A wheel axle in a small cat toy is turned by a nylon pinion of 13 teeth, module 0.4 and 20° pressure angle, whose centre is 5.2 mm away; the axle must turn at the same speed. Along the axle, from the toy's middle, the pinion's teeth run from 10.2 to 12.8 mm. The gear's seat is 2.5 mm across with two flats 2.1 mm apart, and ends against a collar at 12.6 mm; the case wall stands at 9.6 mm. The pocket round the gear is 6.6 mm across. Torque is 1.5 mN m in normal running and 6 mN m at stall, at 1,100 rpm, in grease. Each toy has two such drives, so 200,000 gears a year are needed.

Equal speed at 5.2 mm centres means 13 teeth again, with a tip diameter of 6 mm that clears the pocket by 0.3 mm all round. Acetal is chosen because it runs quietly against nylon, and moulding gives the teeth and the bore in one step.

The gear is 2.5 mm wide, which fills the seat and leaves 0.5 mm to the case wall. At stall the tooth force is 6 / 2.6 = 2.3 N, so the tooth root sees about 2.3 / (2.5 × 0.4 × 0.26) = 9 MPa, which is low for acetal. The teeth are thinned by 0.04 mm, half of the pair's 0.08 mm backlash.

Two flats in the bore carry the torque. The bore is only 0.02 mm tight, enough to keep the gear in place during assembly without straining the thin ring. Both ends of the bore are chamfered by 0.2 mm, so it starts easily on its seat.

The model, in build123d:

```python
"""Axle gear. z runs outward along the axle; z = 0 is the gear's inner end, 10.1 mm from the toy's middle."""

import math
from build123d import *

MODULE, TEETH, BACKLASH, PRESSURE_ANGLE = 0.4, 13, 0.08, 20
GEAR_WIDE, GEAR_SEAT_D, GEAR_GRIP = 2.5, 2.5, 0.02  # the flats drive it; the grip only keeps it on until the case is shut
AXLE_FLATS = 2.1


def two_flats(d, play=0):
    """The section of the axle where its flats, toward +y and -y, drive; with play, the bore that takes it."""
    with BuildSketch() as outline:
        Circle((d + play) / 2)
        Rectangle(2 * d, AXLE_FLATS + play, mode=Mode.INTERSECT)
    return outline.sketch


def spur_outline():
    """Involute teeth, the first on +x."""
    pitch_r, pressure = MODULE * TEETH / 2, math.radians(PRESSURE_ANGLE)
    base_r, root_r, tip_r = pitch_r * math.cos(pressure), pitch_r - 1.25 * MODULE, pitch_r + MODULE
    foot_r = root_r + 0.3 * MODULE
    at_base = (math.pi * MODULE - BACKLASH) / (4 * pitch_r) + math.tan(pressure) - pressure

    def flank(r, tooth, hand):
        roll = math.acos(min(base_r / r, 1))
        angle = 2 * math.pi * tooth / TEETH + hand * (at_base - math.tan(roll) + roll)
        return r * math.cos(angle), r * math.sin(angle)

    with BuildSketch() as outline:
        with BuildLine():
            for tooth in range(TEETH):
                for hand in (-1, 1):
                    Line(flank(foot_r, tooth, hand), flank(base_r, tooth, hand))
                    Spline([flank(r, tooth, hand) for r in (base_r, pitch_r, (pitch_r + tip_r) / 2, tip_r)])
                RadiusArc(flank(tip_r, tooth, -1), flank(tip_r, tooth, 1), -tip_r)
                ThreePointArc(flank(foot_r, tooth, 1), flank(root_r, tooth + 0.5, 0), flank(foot_r, tooth + 1, -1))
        make_face()
    return outline.sketch


with BuildPart() as gear:
    extrude(spur_outline() - Rot(0, 0, 90) * two_flats(GEAR_SEAT_D, -GEAR_GRIP), GEAR_WIDE)
    chamfer([edge for face in gear.faces().filter_by(Plane.XY) for edge in face.inner_wires()[0].edges()], 0.2)

result = gear.part
```
